Top cover for the mower's bump-sensing nose, 20,000 a year, outdoors in sun and rain. The shell below takes the bumps.

Datum: middle of the shell's rear edge at the seam; f forward, y sideways, z up. The seam's outline, mirrored (f, y, radius): 69, 42, 150; 50, 104, 12; 37, 124, 8; 0, 124, 12. A locating lip stands 2 mm up, its outside 1.6 mm inside the outline. Screw seats face up at z -4: f 27, y 0 and f 45, y ±66, with 4 mm holes for 3.5 mm screws from below.

Inside, two caster stems end at z 4 (f 28, y ±108). Behind the shell, two rubber bellows, 47 mm across, run rearward at y ±34, z -20.5; shield their front part from falling grass and sun. The body's rim stands at f -29.5. The nose moves back 10 mm, or 5 with a 3.5° swing. A fixed cover hangs at z 26 over the rear.

The lid is a shallow shell with 3 mm walls that follows the seam. Its roof falls 4.5° toward the front, so rain runs off away from the bellows. At the rear it is 17 mm high, which clears the caster stems inside and the fixed cover above.

A hood 112 mm wide reaches 18 mm back over the bellows. With 10 mm of nose travel it still stops 1.5 mm short of the body's rim. Its lower edge is 5 mm above the seam and clears the bellows by about 2 mm, and its top at 19.5 mm passes under the cover.

Inside the edge, a step takes the shell's lip with 0.1 mm of play at the side and 0.2 above, so the outer edges meet at the seam, except under the hood. There the rear wall is set in 0.24 mm at the seam, which leaves 1.26 mm outside the lip. The hood's hollow begins just behind that face: 0.8 mm further forward, it would leave a skin of only 0.56 mm, 107 mm long, which may not fill and breaks easily. Three bosses come down to the screw seats, cored 2.8 mm for thread-forming screws. No screw shows on top.

ASA keeps its colour and toughness in sunlight. Everything draws vertically, so a simple two-part injection mould makes the lid. Under the hood only the lower mould half reaches the rear wall, so from the seam up to the hood that wall leans 1° the other way, under the hood's side walls too; leaning like the rest, it would catch there by 0.1 mm.

The model, in CadQuery:

```python
"""Nose lid. x runs rearward, y sideways and z up; the brief's datum lies at x -281, z 153."""

import math
import cadquery as cq

DRAFT = math.tan(math.radians(1))  # walls
RIB_DRAFT = math.tan(math.radians(0.6))  # ribs, bosses and bores
WALL = 3
THIN_WALL = 2.5
THIN_CORNER = 1.2
PILOT = {2.2: 1.75, 2.9: 2.3, 3.5: 2.8}  # holes for thread-forming screws
NOSE_SEAM = [(-350, 42, 150), (-331, 104, 12), (-318, 124, 8), (-281, 124, 12)]
NOSE_SEAM_Z = 153
NOSE_SHOULDER = 166
NOSE_CHAMFER = 4.5
NOSE_SLOPE = 4.5
NOSE_REAR = NOSE_SEAM[-1][0]
HOOD = [(-286, 56, 2), (-263, 56, 4)]
HOOD_BOTTOM, HOOD_TOP = 158, 172.5
NOSE_SCREWS = [(-308, 0), (-326, -66), (-326, 66)]


def both(half):
    """The whole outline of a symmetric half."""
    return [*half, *[(x, -y, r) for x, y, r in reversed(half) if y]]


def outline(corners, z=0.0, grow=0.0):
    """A closed line through rounded corners, clockwise from above, moved outward by grow."""
    points = [cq.Vector(x, y, z) for x, y, _ in corners]
    turns, edges = [], []
    for k, (point, (_, _, r)) in enumerate(zip(points, corners)):
        a = (point - points[k - 1]).normalized()
        b = (points[(k + 1) % len(points)] - point).normalized()
        point = point + cq.Vector(-a.y - b.y, a.x + b.x, 0) * (grow / (1 + a.dot(b)))
        reach = (r + grow) * math.tan(a.getAngle(b) / 2) if r else 0
        turns.append((point - a * reach, a, point + b * reach, reach))
    for (start, way, end, reach), following in zip(turns, turns[1:] + turns[:1]):
        if reach:
            edges.append(cq.Edge.makeTangentArc(start, way, end))
        edges.append(cq.Edge.makeLine(end, following[0]))
    return cq.Wire.assembleEdges(edges)


def block(corners, z0, z1, grow=0.0, lean=0.0, at=0.0):
    """A drafted prism. Its outline holds at height `at`, and widens by lean for each mm upward."""
    low, high = [outline(corners, z, grow + lean * (z - at)) for z in (z0, z1)]
    faces = [cq.Face.makeFromWires(low), cq.Face.makeFromWires(high)]
    for a, b in zip(low.Edges(), high.Edges()):
        if a.geomType() == "LINE":
            points = [a.startPoint(), a.endPoint(), b.endPoint(), b.startPoint()]
            faces.append(cq.Face.makeFromWires(cq.Wire.makePolygon(points, close=True)))
        else:
            faces.append(cq.Face.makeRuledSurface(a, b))
    return cq.Solid.makeSolid(cq.Shell.makeShell(faces))


def peg(x, y, d, z0, z1, lean):
    """A round boss or core pin: d across at z0, each side leaning out by lean toward z1."""
    length = z1 - z0
    return cq.Solid.makeCone(d / 2, d / 2 + lean * length, length, cq.Vector(x, y, z0), cq.Vector(0, 0, 1))


def nose_crown(inset):
    slope = cq.Location((NOSE_REAR, 0, NOSE_SHOULDER), (0, -NOSE_SLOPE, 0)) * cq.Location((-NOSE_REAR, 0, 0))
    seam = both(NOSE_SEAM)
    rings = [
        outline(seam, NOSE_SEAM_Z, -inset),
        outline(seam, -0.4 * inset, -0.3 - inset).moved(slope),
        outline(seam, NOSE_CHAMFER - inset, -NOSE_CHAMFER - 0.4 * inset - 0.6).moved(slope),
    ]
    return cq.Solid.makeLoft(rings, True)


def under_nose_top(drop):
    base = cq.Location((NOSE_REAR, 0, NOSE_SHOULDER - drop), (0, -NOSE_SLOPE, 0)) * cq.Location((-40, 0, -30))
    return cq.Workplane(cq.Plane(base)).rect(100, 260).extrude(30 + NOSE_CHAMFER)


(x0, y, _), (x1, _, r) = HOOD

# over the bellows
hood = cq.Solid.makeLoft(
    [
        outline(both(HOOD), HOOD_BOTTOM),
        outline(both(HOOD), HOOD_TOP - 3, -0.2),
        outline(both([(x0, y, 3), (x1 - 2, y, r)]), HOOD_TOP, -1.5),
    ],
    True,
)

# under the hood the rear wall draws downward
rear_opening = block(
    both([(NOSE_REAR - 0.15, y + 0.2, 0), (x1 + 1, y + 0.2, 0)]),
    NOSE_SEAM_Z - 1, HOOD_BOTTOM, lean=-DRAFT, at=HOOD_BOTTOM,
)

hood_core = (
    cq.Workplane(obj=block(
        both([(NOSE_REAR - 2.3, y, r), (x1, y, r)]),
        NOSE_SEAM_Z - 1, HOOD_TOP - WALL, -THIN_WALL, -DRAFT, HOOD_TOP,
    ))
    .faces(">Z").edges().fillet(THIN_CORNER)
)

seam_core = block(both(NOSE_SEAM), NOSE_SEAM_Z - 1, NOSE_SEAM_Z + 2.2, -1.5, -DRAFT, NOSE_SEAM_Z)

lid = (
    cq.Workplane(obj=nose_crown(0))
    .union(cq.Workplane(obj=hood))
    .cut(cq.Workplane(obj=nose_crown(WALL)))
    .cut(cq.Workplane(obj=rear_opening))
    .cut(hood_core)
    .cut(cq.Workplane(obj=seam_core))
)

for px, py in NOSE_SCREWS:
    boss = cq.Workplane(obj=peg(px, py, 7.4, NOSE_SEAM_Z - 4, HOOD_TOP, RIB_DRAFT))
    lid = lid.union(boss.intersect(under_nose_top(1)))
for px, py in NOSE_SCREWS:
    pilot = peg(px, py, PILOT[3.5], NOSE_SEAM_Z - 4, NOSE_SEAM_Z + 10, -RIB_DRAFT)
    lid = lid.cut(cq.Workplane(obj=pilot))

result = lid
```
